Four threaded lugs hold a vibrating food tray down on the frame that shakes it. Each sits in the corner between the tray's underside and the upright side of a channel, 70 mm from the tray's centre line. The frame's flange lies 20 mm below the tray, is 4 mm thick and ends 102 mm from the centre line. An M8 x 20 bolt with a 2 mm locking washer comes up through it, 90 mm from the centre line. Nothing may pierce the tray's floor. Each lug passes up to 0.5 kN, reversing 50 times a second. The yearly need is 800.

The lug has to fill a 20 mm gap exactly, so bright square bar of 20 mm does it without milling. It is stainless 304, to weld to tray and channel, and is sawn 32 mm long, from the channel's side to the flange's edge.

The M8 thread lies 20 mm from the inner end and goes right through, which is simple to drill and tap. The tray's floor closes its top. Of the 20 mm bolt, 4 mm pass the flange and 2 mm the washer, so 14 mm engage and the tip stays 6 mm below the floor.

The flat end and top give two faces to weld, one on the channel and one on the tray. The bolt clamps the lug's flat underside, 20 mm wide, against the flange, so friction carries the reversing 0.5 kN, not the bolt's shank.

The model, in build123d:

```python
"""Tray lug. Square bar in the corner between the saddle and the tray's floor. Its origin is under its thread, and its y runs outward."""

from build123d import *

TRAY_T = 1.5
YOKE_TOP = 461
BRACE_Y = 102
TRAY_LUG = 20
TRAY_BOLT_Y = 90
TRAY_FLOOR = 482.5
SADDLE_W = 140
SADDLE_H = TRAY_FLOOR - TRAY_T - YOKE_TOP
TRAY_LUG_ENDS = (SADDLE_W / 2 - TRAY_BOLT_Y, BRACE_Y - TRAY_BOLT_Y)

inner, outer = TRAY_LUG_ENDS
with BuildPart() as lug:
    with Locations((0, inner)):
        Box(TRAY_LUG, outer - inner, SADDLE_H, align=(Align.CENTER, Align.MIN, Align.MIN))
    Hole(8 / 2)

result = lug.part
```
